Background: in a toy spider's leg linkage, this link goes from the crank pin past an elbow to the knee. The child joins the links by hand, without tools. Eight a toy, 800,000 a year.

Requirements:
- Crank pin: a 4.4 mm journal, 2.5 mm long, making full turns.
- Elbow 17 mm and knee 37 mm from the crank pin, in one line.
- At the elbow a rocker and at the knee a leg, both 3 mm thick, lie on the same side of this link. Each has a keyhole: 3.8 mm round, with a 5.4 x 1.7 mm slot across it. In walking, the slots never line up with this link's length.
- 2.5 mm of room between the side plate and those two parts.
- A jammed leg puts 17 N across the link at the crank pin.
- Runs dry. The mould should need no moving cores.

The keyholes call for bayonet studs, moulded in one piece with the link in ABS. Each stud is 3.6 mm round with flats 2.6 mm apart, and carries two lugs, 5.0 mm over their tips, that lie along the rod. They pass the slot only at an angle outside the walking range, so a twist joins the links and walking cannot undo them. Two small windows under the lugs let the mould shape their undersides in a straight pull.

The link is 2.2 mm thick at its three joints, which leaves 0.15 mm on each side in the room given, and 1.8 mm between them. The eye is 4.6 mm, 0.2 mm over the journal, for a dry bearing.

The flanks swell to 7.2 mm near the elbow, where bending is greatest: 17 N x 17 mm = 289 N·mm. With the windows taken off, that makes about 19 MPa.

The part in build123d (millimetres):

```python
"""Rod. From the crank pin's eye to the studs for the lower rocker and the leg."""

import cmath
import math
from build123d import *

DRAFT = 0.75
PLAY = 0.2  # running fits, on the diameter
END_PLAY = 0.15  # between layers
LEAD_IN = 0.3
LAND = 2.8  # the length of a hole that has no draft
EDGE_R = 0.4
ROD_ELBOW, ROD_KNEE = 17, 37
LINK_T, LEG_T, WEB_T = 2.2, 3, 1.8
KEYHOLE_D, NOTCH_L, NOTCH_W = 3.8, 5.4, 1.7
STUD_D, STUD_FLATS, LUG_T, WINDOW = KEYHOLE_D - PLAY, 2.6, 1.2, (5.3, 1.8)
ROD_W, ROD_NECK_W, ROD_END_R, ROD_EYE_R, ROD_BORE = 7.2, 5.4, 3.6, 4.1, 4.6


def xy(point):
    return point.real, point.imag


def polar(length, angle):
    return cmath.rect(length, math.radians(angle))


def taper(height):
    """What a drafted wall loses over this height."""
    return height * math.tan(math.radians(DRAFT))


def bore(diameter, mouth, end):
    """The room of a hole along Z: a lead-in at its mouth, draft if it is deep, and a straight land at its end."""
    r, way, slope = diameter / 2, math.copysign(1, end - mouth), max(abs(end - mouth) - LEAD_IN - LAND, 0)
    wide = r + taper(slope)
    throat = [(r, end - way * LAND)] if slope else []
    return turned([(0, mouth), (wide + LEAD_IN, mouth), (wide, mouth + way * LEAD_IN), *throat, (r, end), (0, end)])


def hub(diameter, start, end):
    """A drafted journal along Z, with a lead-in at its end."""
    way, r = math.copysign(1, end - start), diameter / 2 - taper(abs(end - start) - LEAD_IN)
    return turned([(0, start), (diameter / 2, start), (r, end - way * LEAD_IN), (r - LEAD_IN, end), (0, end)])


def turned(profile):
    """A profile of (radius, z) revolved about Z."""
    with BuildPart() as part:
        with BuildSketch(Plane.XZ):
            with BuildLine():
                Polyline(*profile, close=True)
            make_face()
        revolve(axis=Axis.Z)
    return part.part


def lug_windows(foot, thickness):
    """Two openings at a stud's foot, through which the mould forms the underside of its lugs."""
    with BuildPart() as windows:
        with BuildSketch():
            SlotOverall(*WINDOW)
            Rectangle(STUD_FLATS - 2 * LEAD_IN, KEYHOLE_D, mode=Mode.SUBTRACT)
        extrude(amount=foot + thickness + 2 * END_PLAY, taper=DRAFT)
    return windows.part


def stud(foot, thickness):
    """A bayonet stud on z = foot for a link of this thickness, with its lugs along X."""
    under_lugs = foot + thickness + 2 * END_PLAY
    with BuildPart() as part:
        add(hub(STUD_D, foot, under_lugs + LUG_T))
        with BuildSketch(Plane.XY.offset(foot)):
            Rectangle(STUD_FLATS, 2 * KEYHOLE_D)
        extrude(amount=under_lugs + LUG_T - foot, taper=DRAFT, mode=Mode.INTERSECT)
        with BuildSketch(Plane.XY.offset(under_lugs)):
            SlotOverall(NOTCH_L - 2 * PLAY, NOTCH_W - PLAY)
        extrude(amount=LUG_T)
    return part.part


def oval(length, width, end_r):
    """A link's outline: round ends at 0 and at length, and flanks that swell to this width."""
    corner = polar(end_r, 90 + 2 * math.degrees(math.atan((width / 2 - end_r) / (length / 2))))
    with BuildSketch() as outline:
        with BuildLine():
            for way in (1, -1):
                ThreePointArc((corner.real, way * corner.imag), (length / 2, way * width / 2), (length - corner.real, way * corner.imag))
            ThreePointArc(xy(corner), (-end_r, 0), xy(corner.conjugate()))
            ThreePointArc(xy(length - corner), (length + end_r, 0), xy(length - corner.conjugate()))
        make_face()
    return outline.sketch


studs = [(ROD_ELBOW, 0), (ROD_KNEE, 0)]
with BuildPart() as rod:
    with BuildSketch():
        add(oval(ROD_KNEE, ROD_W, ROD_NECK_W / 2))
    extrude(amount=WEB_T)
    fillet(rod.edges().group_by(Axis.Z)[-1], EDGE_R)
    with BuildSketch():
        Circle(ROD_EYE_R)
        with Locations(studs[0]):
            Circle(ROD_W / 2 - 0.2)
        with Locations(studs[1]):
            Circle(ROD_END_R)
    extrude(amount=LINK_T)
    add(bore(ROD_BORE, LINK_T, 0), mode=Mode.SUBTRACT)
    with Locations(*studs):
        add(stud(LINK_T, LEG_T))
        add(lug_windows(LINK_T, LEG_T), mode=Mode.SUBTRACT)

result = rod.part
```
